A tiny motor in a solar toy car drives its axle through this pinion, which sits on a smooth 0.8 mm shaft standing 7 mm out of the motor's front face. It meshes at 11.0 mm centres with a dry-running 36-tooth acetal gear, module 0.5, 20°, shifted −0.4 and 18.6 mm across, whose teeth are thinned by 0.15 mm for backlash, lie 4.0 to 5.5 mm from that face and wander 0.3 mm either way; the ratio is 4.5 to 1. The torque is only 0.04 mN m at up to 12,000 rpm, but the motor's small end cap bears the force of fitting, and a deck 3.1 mm below the shaft's axis reaches 2.5 mm out from the face; 100,000 are needed yearly.

Eight teeth give the ratio, but plain ones would be deeply undercut. A shift of +0.4 thickens them and matches the gear's −0.4. The tips are 5.2 mm across, which clears the deck by 0.5 mm. PA6 fills such small teeth and runs well on acetal.

At 5 mm long and flush with the shaft's tip, the pinion covers 2 to 7 mm from the motor. The gear can wander 0.3 mm either way and stay fully in mesh.

A full tight bore would load the motor's cap too much when pressed on. Three ribs in a 0.9 mm bore do the gripping instead. They guide the shaft at 0.82 mm and narrow to 0.72 mm only over the last 1.2 mm. I estimate 14 N to press it on, still to be tested. At 0.4 mm radius that grip holds about 5.6 mN m, far above the torque. The space between the ribs takes any plastic they shed.

The model, in build123d:

```python
"""Pinion. Long enough to stay in mesh through the axle's end play.

z = 0 is the end toward the motor, 2 mm from its front face, where the shaft enters; +z points to the shaft's tip.
"""

from math import acos, atan, cos, pi, radians, sin, sqrt, tan
from build123d import *

LEAD_IN = 0.3
LAND_RAMP = 0.2
MODULE = 0.5
PRESSURE_ANGLE = 20
ROOT_CLEARANCE = 0.2
PROFILE_SHIFT = 0.4  # plus on the pinion and minus on the gear, for a contact ratio of 1.16
PINION_TEETH = 8
PINION_D = 5.2
PINION_L = 5
PINION_BORE, RIB_D, RIB_W, RIBS = 0.9, 0.72, 0.3, 3  # crush ribs grip the motor's smooth shaft, and the bore between them takes what they shed
RIB_GUIDE_D, RIB_LAND = 0.82, 1.2  # the ribs only guide the shaft up to a short land, which goes on with about 14 N


def bore_section(z0, *outline):
    """Half section of a bore that opens at z0 and follows the points (radius, z)."""
    with BuildSketch(Plane.XZ) as section:
        Polygon((0, z0), *outline, (0, outline[-1][1]), align=None)
    return section.sketch


def grip_bore(guide_d, tight_d, z0, z1, land, *end):
    """From the mouth at z0: lead-in, guide, and a tight land that ends at z1."""
    guide, tight = guide_d / 2, tight_d / 2
    return bore_section(z0, (guide + LEAD_IN, z0), (guide, z0 + LEAD_IN), (guide, z1 - land - LAND_RAMP), (tight, z1 - land), (tight, z1), *end)


def gear_outline(teeth, shift, tip_d, thinning=0):
    """Shifted involute teeth with round roots, relieved where the mating tips sweep through; one tooth points along +x."""
    alpha = radians(PRESSURE_ANGLE)
    pitch_r, depth = MODULE * teeth / 2, MODULE * (1 - shift)
    base_r, tip_r, work_r = pitch_r * cos(alpha), tip_d / 2, pitch_r - depth
    root_r = work_r - ROOT_CLEARANCE
    thickness = MODULE * (pi / 2 + 2 * shift * tan(alpha)) - thinning

    def half_angle(r):
        roll = acos(min(base_r / r, 1))
        involute = thickness / 2 / pitch_r + tan(alpha) - alpha - tan(roll) + roll
        run = sqrt(r**2 - work_r**2)
        undercut = (thickness / 2 + depth * tan(alpha) + run) / pitch_r - atan(run / work_r)
        return min(involute, undercut)

    def point(r, angle):
        return r * cos(angle), r * sin(angle)

    radii = [work_r + (tip_r - work_r) * k / 10 for k in range(11)]
    with BuildSketch() as outline:
        with BuildLine():
            for k in range(teeth):
                middle, pitch = 2 * pi * k / teeth, 2 * pi / teeth
                rising = Spline(*[point(r, middle - half_angle(r)) for r in radii])
                falling = Spline(*[point(r, middle + half_angle(r)) for r in radii])
                ThreePointArc(rising @ 1, point(tip_r, middle), falling @ 1)
                ThreePointArc(falling @ 0, point(root_r, middle + pitch / 2), point(work_r, middle + pitch - half_angle(work_r)))
        make_face()
    return outline.sketch


with BuildPart() as pinion:
    extrude(gear_outline(PINION_TEETH, PROFILE_SHIFT, PINION_D), PINION_L)
    with BuildSketch():
        Circle(PINION_BORE / 2)
        with PolarLocations(PINION_BORE / 2, RIBS):
            Rectangle(PINION_BORE / 2, RIB_W, mode=Mode.SUBTRACT)
    extrude(amount=PINION_L, mode=Mode.SUBTRACT)
    revolve(grip_bore(RIB_GUIDE_D, RIB_D, 0, PINION_L, RIB_LAND), Axis.Z, mode=Mode.SUBTRACT)

result = pinion.part
```
